A gear grinding machine has its operator console on a swinging arm with two upright pivots. At each one a washer must keep the arm's hub from coming off the pin. Distances are from the pin's shoulder.

- The pin has an M60 thread beyond a shoulder 70 mm across, with a 1 mm chamfer. A lock nut, 80 mm outside with a 73 mm face, clamps the washer on that shoulder.
- The hub's end face lies 0.2 mm behind the shoulder. It is at least 130 mm across, and its 80 mm bore has a 1 mm chamfer.
- The hub turns by up to 90° by hand, while the washer stands still.
- If someone lifts the console, the hub presses on the washer with up to 500 N.
- The pivots stand in the open workshop, near grinding oil.
- Two per machine, 80 a year.

The nut alone cannot hold the hub. It is 80 mm across, no more than the hub's bore, so it could slip inside. The washer spans the bore. At 98 mm outside it laps 8 mm over the hub's face all round.

Its 60.5 mm bore passes the thread with little play and still leaves almost 4 mm of width on the pin's shoulder. The nut clamps it there, so the hub keeps its 0.2 mm and swings freely.

The thickness is 4.76 mm, a plate as sold. With 500 N from the hub, the rim bends over the nut's face by a lever of about 8.5 mm. That makes 500 / (π · 73) · 8.5 = 19 N mm for each millimetre of rim, and 6 · 19 / 4.76² = 5 MPa, so S235 is ample.

A laser cuts the ring from plate with no further machining. It is tumbled, because a burr would scrape the hub, and zinc-plated against rust.

CAD program (build123d, mm):

```python
"""Pivot washer."""

import functools
import math
from build123d import *

BUSH = (80, 98, 5, 140)
PIVOT_THREAD = 60
PIVOT_WASHER = 4.76


def outline(corners):
    """A face from its corners; a third number rounds that corner."""
    with BuildSketch(mode=Mode.PRIVATE) as shape:
        area = sum(a[0] * b[1] - a[1] * b[0] for a, b in zip(corners, [*corners[1:], corners[0]]))
        Polygon(*[tuple(c[:2]) for c in corners[::1 if area > 0 else -1]], align=None)
        for c in corners:
            if len(c) > 2 and c[2]:
                fillet(shape.vertices().sort_by_distance((c[0], c[1], 0))[0], c[2])
    return shape.sketch


def turned(profile, mode=Mode.ADD):
    """A section of (radius, z) turned about z."""
    revolve(Plane.XZ * outline(profile), Axis.Z, mode=mode)


def broken(corners, edge, root=0):
    """A section with its outer corners chamfered and its inner ones rounded to root; those on the axis stay."""
    corners = [c for c, last in zip(corners, [corners[-1], *corners]) if c != last]
    turn, result = sum(a[0] * b[1] - a[1] * b[0] for a, b in zip(corners, [*corners[1:], corners[0]])), []
    for last, c, following in zip([corners[-1], *corners], corners, [*corners[1:], corners[0]]):
        legs = [Vector(*other[:2]) - Vector(*c[:2]) for other in (last, following)]
        short, outer = min(leg.length for leg in legs), legs[1].normalized().cross(legs[0].normalized()).Z * math.copysign(1, turn) * bool(c[0] and len(c) == 2)
        if edge and outer > 0.9:
            result += [tuple(Vector(*c) + leg.normalized() * min(edge, 0.4 * short))[:2] for leg in legs]
        else:
            result.append((*c, root) if outer < -0.9 and short > 2 * root else c)
    return result


def shoulders(start, steps):
    """The outside of a shaft along z from start: each step is (diameter, the z at which it ends), and perhaps the radius there."""
    ends = [start, *(step[1] for step in steps)]
    return [corner for low, (d, *end) in zip(ends, steps) for corner in ((d / 2, low), (d / 2, *end))]


def stepped(start, steps, bore=0, edge=0, root=0):
    turned(broken([(bore / 2, start), *shoulders(start, steps), (bore / 2, steps[-1][1])], edge, root))


@functools.cache
def make_pivot_washer():
    with BuildPart() as washer:
        stepped(0, [(BUSH[1], PIVOT_WASHER)], PIVOT_THREAD + 0.5)
    return washer.part


result = make_pivot_washer()
```
